At the lower end of a lift screw, a brake hub and a pulley are stacked on a 16 mm shaft and have to be clamped up against a bearing. Design the washer that does it.

The hub's end face is a ring, 16 mm inside and 26 outside. The shaft ends 1 mm inside that face and has an M6 thread in its middle. A socket cap screw, with a head of 10 mm, pulls the washer up with 5 kN. Torque goes through a key and isn't your concern. There's 100 mm of free height below the hub. The place is greasy and dusty, and hard to see from outside. We need 20 a year.

The washer bridges from the screw's head to the hub's ring, and the 1 mm step keeps it off the shaft, so the clamp force really reaches the stack. That makes it a small plate in bending.

It is 26 mm across, flush with the hub, with a 6.6 mm hole. At 4 mm thick, 5 kN gives about 10,100 N mm across a diameter, over 19.4 x 4² / 6 = 52 mm³, or 195 MPa. S235 bears that, but without much margin: an M6 screw tightened to its own limit would dish the washer, so the tightening torque belongs on the drawing.

It's laser-cut from sheet, with no turning, and zinc plated, since nobody will look at it between services.

The model, in build123d:

```python
"""Pulley washer."""

from functools import cache
from math import hypot
from build123d import *

CLEAR = {3: 3.4, 4: 4.5, 5: 5.5, 6: 6.6, 8: 9, 10: 11, 12: 13.5, 16: 17.5, 30: 33}  # ISO 273 medium


def half_section(points):
    """The (radius, z) outline of a turned piece. A third number chamfers that corner."""
    corners = []
    for k, (r, z, *edge) in enumerate(points):
        if not edge:
            corners.append((r, z))
            continue
        for other in (points[k - 1], points[(k + 1) % len(points)]):
            step = edge[0] / hypot(other[0] - r, other[1] - z)
            corners.append((r + (other[0] - r) * step, z + (other[1] - z) * step))
    with BuildSketch(Plane.XZ) as section:
        with BuildLine():
            Polyline(*corners, close=True)
        make_face()
    return section.sketch


def turned(points):
    with BuildPart() as piece:
        revolve(half_section(points), Axis.Z)
    return piece.part


def sleeve(outer, bore, z0, z1, edge=0):
    cut = (edge,) if edge else ()
    return turned([(bore / 2, z0, *cut), (outer / 2, z0, *cut), (outer / 2, z1, *cut), (bore / 2, z1, *cut)])


PULLEY_WASHER = (26, 4)


@cache
def make_pulley_washer():
    return sleeve(PULLEY_WASHER[0], CLEAR[6], 0, PULLEY_WASHER[1])


result = make_pulley_washer()
```
